This part holds the pan bearings of a flying camera carrier and joins the two halves of its bottom beam. The beam halves are 30 x 30 x 2 mm tubes along y, level with the part's underside, that start 44.5 mm from the pan axis and have vertical 4.5 mm holes at y = ±54 and ±78. Two bearings, 35 x 47 x 7 mm, lie 3 to 10 and 52 to 59 mm above the underside, with a spacer between their outer rings; a 39 mm shaft neck passes below. A deck on top clamps the upper bearing, and a floor closes the bottom; both have 4.5 mm holes at (±26, ±32), and the deck has dowel holes for 4 mm pins at (0, ±31). An 11 kg head hangs from the shaft, centred 250 mm below the lower bearing, and accelerates at 4.5 m/s² in any direction. Twelve are made a year.

Bearing alignment decides the form. One 47 mm bore, cut in a single pass from the top, seats both bearings in line; a 3 mm lip with a 42 mm opening carries the lower one. Sideways acceleration gives 11 x 4.5 x 0.25 = 12.4 N m, which the bearings, 49 mm between centres, take as about 250 N above and 300 N below.

The body is 64 x 76 x 59 mm, which leaves 8.5 mm of wall at the thinnest side. Spigots of 25.8 mm square reach to y = ±88, so 43.5 mm of each lies in its tube. They are one piece with the body, because a screwed joint here could let the beam halves sag. Their roots have 6.5 mm radii at the sides, but meet the body in sharp corners above and below, and their long edges are bevelled to clear the tubes' corners. The sharp corners can stay. The frame's rails hold the beam 222 mm from the pan axis, 184 mm from each root, so half of the head's 11 x (9.81 + 4.5) = 157 N bends a root with 14.5 N m. With all of the 12.4 N m added, 27 N m on a section modulus of 25.8³ / 6 = 2860 mm³ gives 9.4 MPa. Even trebled at the corner, that is 28 MPa, and 6061-T6 endures about 95 MPa in fatigue.

M4 threads at top and bottom are 10.5 mm deep, and two pressed pins locate the deck. The part is milled from a block of 6061-T6 and anodised.

The part in CadQuery (millimetres):

```python
"""Pan housing. Joins the two bottom beams; both bearings slide into one H7 bore, and the deck clamps them."""

import cadquery as cq

THREAD_PITCH = {3: 0.5, 4: 0.7, 5: 0.8, 6: 1, 12: 1.75}
TAP_DRILL = {3: 2.5, 4: 3.3, 6: 5, 12: 10.2}
LEAD_IN = 0.5
TUBE = 30
WALL = 2
RAW_PLAY, PLUG_BEVEL = 0.2, 0.6  # inserts are milled to the measured bore of each lot of tube, and bevelled to clear its corners
PLUG = TUBE - 2 * WALL - RAW_PLAY
HOUSING, HOUSING_R, HOUSING_LIP, HOUSING_LIP_D = (64, 76, 59), 6, 3, 42
HOUSING_SCREWS, HOUSING_DOWEL_AT, SPIGOT_R, SPIGOT_TO, SPIGOT_SCREWS = (52, 64), 31, 6.5, 88, (54, 78)
PAN_BEARING_D = 47
UP = 1
DOWN = -1
BOTH = (1, -1)


def grid(dx, dy):
    return [(i * dx / 2, j * dy / 2) for i in BOTH for j in BOTH]


def bore(body, z, points, d, depth, way=DOWN):
    """Bores from height z into the body, along way."""
    level = cq.Workplane("XY", origin=(0, 0, z))
    return body.cut(level.pushPoints(points).circle(d / 2).extrude(way * depth))


def tapped(body, z, points, m, depth, way=DOWN):
    """A blind thread, drilled three pitches deeper."""
    body = bore(body, z, points, m, depth, way)
    return bore(body, z, points, TAP_DRILL[m], depth + 3 * THREAD_PITCH[m], way)


SPIGOT_HOLES = [(0, s * a) for s in BOTH for a in SPIGOT_SCREWS]
DECK_DOWELS = [(0, s * HOUSING_DOWEL_AT) for s in BOTH]

height, low, high = HOUSING[2], (TUBE - PLUG) / 2, (TUBE + PLUG) / 2
root = (PLUG + 2 * SPIGOT_R, HOUSING[1] + 2 * SPIGOT_R)

housing = cq.Workplane("XY").rect(*HOUSING[:2]).extrude(height).edges("|Z").fillet(HOUSING_R)

spigots = (
    cq.Workplane("XY", origin=(0, 0, low))
    .rect(PLUG, 2 * SPIGOT_TO)
    .extrude(PLUG)
    .edges("|Z")
    .chamfer(1)
)
roots = cq.Workplane("XY", origin=(0, 0, low)).rect(*root).extrude(PLUG)
roots = bore(roots, low, grid(*root), 2 * SPIGOT_R, PLUG, UP)
housing = housing.union(spigots.union(roots))

# Takes the four long edges off each spigot
bevels = (
    cq.Workplane("XZ", origin=(0, -root[1] / 2, TUBE / 2))
    .pushPoints(grid(PLUG, PLUG))
    .polygon(4, 2 * PLUG_BEVEL)
    .extrude(SPIGOT_TO - root[1] / 2)
)
housing = housing.cut(bevels).cut(bevels.mirror("XZ"))

bearing_bore = (
    cq.Workplane("XZ")
    .polyline(
        [
            (0, 0),
            (HOUSING_LIP_D / 2, 0),
            (HOUSING_LIP_D / 2, HOUSING_LIP),
            (PAN_BEARING_D / 2, HOUSING_LIP),
            (PAN_BEARING_D / 2, height - LEAD_IN),
            (PAN_BEARING_D / 2 + LEAD_IN, height),
            (0, height),
        ]
    )
    .close()
    .revolve(360, (0, 0, 0), (0, 1, 0))
)
housing = housing.cut(bearing_bore)

housing = tapped(housing, height, grid(*HOUSING_SCREWS), 4, 10.5)
housing = tapped(housing, 0, grid(*HOUSING_SCREWS), 4, 10.5, UP)
housing = bore(housing, height, DECK_DOWELS, 4, 9)
housing = tapped(housing, high, SPIGOT_HOLES, 4, 9.5)
housing = tapped(housing, low, SPIGOT_HOLES, 4, 9.5, UP)
housing = bore(housing, high, SPIGOT_HOLES, TAP_DRILL[4], PLUG)

result = housing
```
